A servo motor turns the worm shaft of a rotary indexer through a pair of spur gears at 1:1. This one sits on the motor. Distances run along the shaft from the motor's flange face.

- Motor shaft: 22 diameter, 55 long, plain, with no thread or shoulder; key 6 x 6 x 40 from 10 to 50.
- Mating gear: 34 teeth, module 1.5, 20 degrees, 14 wide, from 23 to 37. Centre distance 51, adjustable.
- The mounting plate slips over the fitted gear through a 58 hole.
- The motor's spigot stands out 6 mm.
- Rated 4.8 N m at 2000 rev/min, reversing at every index, splashed with oil.
- 300 a year.

The ratio fixes 34 teeth, and at module 1.5 the outside is 54 mm, which passes the 58 mm hole with 2 mm all round.

The shaft has no shoulder or thread, so the gear has to hold itself endways. I give it a hub on the motor side, 42 mm across and 14 long, with a radial M5 set screw pressing on the key. The screw sits 16 mm from the flange, clear of the teeth and easy to reach before the mounting plate goes on. The hub stops 9 mm from the flange, 3 mm short of the spigot, and makes the bore 28 mm long, which steadies the gear on a plain shaft.

Constant reversing wears teeth, so the gear is 16MnCr5: turned, broached, hobbed and case-hardened, with the bore ground afterwards. The tooth gaps are 0.06 mm wider than nominal, for play.

The part in build123d (millimetres):

```python
"""Motor gear. Here z runs towards the motor, whose flange face is at z = 159."""

from math import acos, cos, degrees, dist, pi, radians, sin, tan
from build123d import *

MODULE = 1.5
GEAR_TEETH, GEAR_START, GEAR_END, GEAR_BACKLASH, GEAR_HUB_D, GEAR_HUB_END, GRUB_X = 34, 122, 136, 0.06, 42, 150, 143
MOTOR_KEY = (6, 6, 40, 3.5, 2.8)
MOTOR_SHAFT = (22, 55)


def polar(radius, angle, centre=(0, 0)):
    return centre[0] + radius * cos(radians(angle)), centre[1] + radius * sin(radians(angle))


SIDE = Location(Plane.YZ)
DOWN = (Align.CENTER, Align.CENTER, Align.MAX)
GEAR_D = MODULE * (GEAR_TEETH + 2)
MOTOR_GEAR = [(MOTOR_SHAFT[0], GEAR_START, 0.5), (GEAR_D, GEAR_START), (GEAR_D, GEAR_END), (GEAR_HUB_D, GEAR_END),
              (GEAR_HUB_D, GEAR_HUB_END, 0.5), (MOTOR_SHAFT[0], GEAR_HUB_END)]


def chamfered(section):
    """The (radius, station) corners of a section, with its chamfers cut."""
    corners, points = [(p[0] / 2, p[1]) for p in section], []
    for i, here in enumerate(corners):
        if len(section[i]) == 2:
            points.append(here)
            continue
        for other in (corners[i - 1], corners[(i + 1) % len(corners)]):
            points.append(tuple(a + (b - a) * section[i][2] / dist(here, other) for a, b in zip(here, other)))
    return points


def outline(points):
    with BuildSketch() as sketch:
        with BuildLine():
            Polyline([p[:2] for p in points], close=True)
        make_face()
        for u, v, radius in (p for p in points if len(p) == 3):
            fillet(sketch.vertices().sort_by_distance((u, v, 0))[0], radius)
    return sketch.sketch


def turn(section, mode=Mode.ADD):
    revolve(Plane.XZ * outline(chamfered(section)), Axis.Z, mode=mode)


def drill(d, depth):
    Cylinder(d / 2, depth, align=DOWN, mode=Mode.SUBTRACT)


def keyway(key, bore):
    Box(bore / 2 + key[4], key[0], 400, align=(Align.MIN, Align.CENTER, Align.CENTER), mode=Mode.SUBTRACT)


def tooth_gap(teeth, backlash):
    """The first gap of a 20 degree involute gear that has a tooth on +x."""
    pitch_r = MODULE * teeth / 2
    base_r = pitch_r * cos(radians(20))

    def involute(r):
        return tan(acos(base_r / r)) - acos(base_r / r) if r > base_r else 0

    def flank(side):
        half = pi / 2 / teeth + backlash / 2 / pitch_r - involute(pitch_r)
        radii = [pitch_r + k * MODULE for k in (-1.25, -0.9, -0.5, 0, 0.5, 1.1)]
        return [polar(r, 180 / teeth + side * degrees(half + involute(r))) for r in radii]

    return gap_between(flank(1), flank(-1))


def gap_between(left_flank, right_flank, root=None):
    with BuildSketch() as gap:
        with BuildLine():
            left, right = Spline(left_flank), Spline(right_flank)
            if root is None:
                Line(left @ 0, right @ 0)
            else:
                arc = ThreePointArc(left @ 0, root, right @ 0, mode=Mode.PRIVATE)
                Spline([arc @ (i / 4) for i in range(5)])
            Line(left @ 1, right @ 1)
        make_face()
    return gap.face()


def spur_teeth():
    gap = Plane.XY.offset(GEAR_START) * tooth_gap(GEAR_TEETH, GEAR_BACKLASH)
    extrude([Rot(Z=360 * i / GEAR_TEETH) * gap for i in range(GEAR_TEETH)], GEAR_END - GEAR_START, dir=(0, 0, 1), mode=Mode.SUBTRACT)


with BuildPart() as gear:
    turn(MOTOR_GEAR)
    keyway(MOTOR_KEY, MOTOR_SHAFT[0])
    with Locations(SIDE * Pos(0, GRUB_X, GEAR_HUB_D / 2)):  # M5 set screw over the key
        drill(5, GEAR_HUB_D / 2)
    spur_teeth()

result = gear.part
```
